This is the fixed core of a small brushless motor that drives a drone's propeller directly. Datum: the mounting face, z toward the propeller.
- Bolts to a plate by four M2 screws on a 9 mm circle, which reach 2 mm in.
- Carries two bearings, 2 x 5 x 2.5 mm, the outer one ending at z = 9.8.
- Carries a bonded stator with a 6.24 mm bore, from z = 4.8 to 9.8. Its coils stand 1.2 mm past both ends.
- The rotor turns round it, its open end at z = 3.9, at up to 60,000 rpm and only 0.2 mm from the stator.
- Thrust of 2.5 N pushes the rotor toward the mounting face, through the outer bearing's inner ring.
- Three 1 mm phase wires must get out sideways.
- 4,000 a year; dusty air.

An air gap of 0.2 mm leaves nothing for bearings out of line. The base is therefore turned from 6061 bar with both 4.99 mm bearing seats cut in one clamping.

Between the seats the bore narrows to 4.2 mm. The propeller's thrust presses the outer bearing onto that shoulder, so the press fit doesn't have to hold it. The bearings sit at the two ends of the tube, 7.3 mm apart between centres, the widest spacing the length allows.

The stator slides onto a 6.2 mm tube and stops on a 6.8 mm neck at z = 4.8, which fixes its height while the adhesive cures.

The foot is 12.2 mm across and 2.3 mm thick, so the screws end 0.3 mm short of its inner face. Four milled bays leave four lobes, 3.2 mm wide, round the tapped holes. The phase wires leave through the bays.

The part in CadQuery (millimetres):

```python
"""Motor base."""

import cadquery as cq

M2 = 2
MOTOR_PCD = 9
BASE_D, BASE_T, BASE_LOBE_W, BASE_CORNER_R, BASE_CHAMFER, NECK_D = 12.2, 2.3, 3.2, 1.6, 0.4, 6.8
STATOR_H = 5
STATOR_Z = 4.8
TUBE_OD = 6.2
BASE_BORE = 4.2
STATOR_TOP = STATOR_Z + STATOR_H
BEARING_D = 5
BEARING_W = 2.5
SEAT_LEAD = 0.15
SEAT_D = BEARING_D - 0.01


def turned(points):
    """A solid of revolution about z from its (radius, height) outline."""
    return cq.Workplane("XZ").polyline(points).close().revolve(360, (0, 0, 0), (0, 1, 0))


seat, lead = SEAT_D / 2, SEAT_LEAD
base = turned([(seat, lead), (seat + lead, 0), (BASE_D / 2 - BASE_CHAMFER, 0), (BASE_D / 2, BASE_CHAMFER), (BASE_D / 2, BASE_T), (NECK_D / 2, BASE_T), (NECK_D / 2, STATOR_Z),
               (TUBE_OD / 2, STATOR_Z), (TUBE_OD / 2, STATOR_TOP - lead), (TUBE_OD / 2 - lead, STATOR_TOP), (seat + lead, STATOR_TOP), (seat, STATOR_TOP - lead), (seat, STATOR_TOP - BEARING_W),
               (BASE_BORE / 2, STATOR_TOP - BEARING_W), (BASE_BORE / 2, BEARING_W), (seat, BEARING_W)])

# Four lobes are left between four milled bays
bays = (
    cq.Workplane("XY")
    .rarray(BASE_LOBE_W + BASE_D, BASE_LOBE_W + BASE_D, 2, 2)
    .rect(BASE_D, BASE_D)
    .extrude(BASE_T)
    .edges(cq.selectors.BoxSelector((-BASE_LOBE_W, -BASE_LOBE_W, -1), (BASE_LOBE_W, BASE_LOBE_W, BASE_T + 1)))
    .fillet(2 * BASE_CORNER_R)
)
holes = cq.Workplane("XY").polarArray(MOTOR_PCD / 2, 0, 360, 4).circle(M2 / 2).extrude(BASE_T)

result = base.cut(bays).cut(holes)
```
